- In a palletizing arm's wrist, this piece holds the left pivot and a levelling rod's pin at a set distance, so that the tool stays level.
- Datum: wrist pivot (0, 0); x forward, y up; z 0 is the face towards the rod, and z grows towards the wrist motor.
- Pivot screw at (0, 0) and rod screw at (10.17, 22.84), 25 mm apart, the same as on the crank at the rod's other end. Both have Ø4 shoulders that seat on z 0 and M3 threads 3 mm long.
- The rod runs 0.2 mm off z 0. The motor's side is at z 3.4.
- The wrist housing round it is printed resin. The piece is glued into a bed there, with 0.2 mm of room all round its outline.
- Rod force: up to 14 N, either way.
- An error of 0.05 mm in the spacing tilts the tool by up to 0.35°.
- 300 a year.

The spacing of the two screws matters more than the load. If both threads were inserts bonded into resin, their spacing would depend on the print and the glue. One metal bar carries both instead, and the two holes are drilled and tapped in one jig that sets the 25 mm.

Aluminium 6061-T6 is enough for 14 N and light at the end of the arm. The bar is flat, so its outline is laser-cut: a slot shape 9 mm wide and 34 mm long, with 4.5 mm of radius round each hole.

It is 3 mm thick. That gives the M3 threads their full 3 mm, six turns, and leaves 0.4 mm to the motor. The long straight edges give the glue a good length in the housing. They don't set the angle: in the bed's 0.2 mm of room the bar can turn by 0.9° either way, and the tool would tilt as much. So a jig screwed to both threads holds the bar at its angle to the seat of the tool's bearing until the glue has set.

The model, in build123d:

```python
"""Wrist lever. Holds the wrist's left pivot and the upper rod's pin as far apart as the crank does."""

from math import cos, radians, sin
from build123d import *

PITCH_RANGE = (-48, 96)  # the forearm's angle below the horizontal, in degrees: its parallelogram with the rod stays 18 degrees off flat
LEVER_R, UPPER_ANGLE = 25, 90 - sum(PITCH_RANGE) / 2  # square to the forearm in the middle of its swing
ROD_EYE_R = 4.5
LEVER_T = 3


def polar(r, angle):
    return r * cos(radians(angle)), r * sin(radians(angle))


ORIGIN = [(0, 0)]
UPPER_PIN = polar(LEVER_R, UPPER_ANGLE)


def stand(axis, spot, at, way=1):
    """A place on that spot whose Z points along the axis, or against it."""
    k = "xyz".index(axis)
    return Plane((*spot[:k], at, *spot[k:]), x_dir=(0, 1, 0) if k == 0 else (1, 0, 0), z_dir=[way * (j == k) for j in range(3)]).location


def across(axis, at):
    return {"x": Plane.YZ.offset(at), "y": Plane.XZ.offset(-at), "z": Plane.XY.offset(at)}[axis]


def spun(*profile):
    """A turned shape from (diameter, z) points."""
    with BuildPart() as part:
        with BuildSketch(Plane.XZ):
            Polygon(*[(d / 2, z) for d, z in profile], align=None)
        revolve(axis=Axis.Z)
    return part.part


def pattern(shape, axis, spots, start, end, mode):
    add([stand(axis, spot, start, 1 if end > start else -1) * shape for spot in spots], mode=mode)


def bore(axis, spots, d, mouth, floor, lead=0):
    h = abs(floor - mouth)
    start = [(d + 2 * lead, 0), (d, lead)] if lead else [(d, 0)]
    pattern(spun((0, 0), *start, (d, h), (0, h)), axis, spots, mouth, floor, Mode.SUBTRACT)


def prism(axis, sketch, start, end, mode=Mode.ADD):
    """A flat sketch, extruded along the axis."""
    way = [(1 if end > start else -1) * (axis == name) for name in "xyz"]
    return extrude(across(axis, start) * sketch, amount=abs(end - start), dir=way, mode=mode)


def lever_outline(grow=0):
    with BuildSketch() as outline:
        SlotCenterPoint((UPPER_PIN[0] / 2, UPPER_PIN[1] / 2), UPPER_PIN, 2 * (ROD_EYE_R + grow))
    return outline.sketch


with BuildPart() as lever:
    prism("z", lever_outline(), 0, LEVER_T)
    bore("z", ORIGIN + [UPPER_PIN], 3, 0, LEVER_T)  # M3

result = lever.part
```
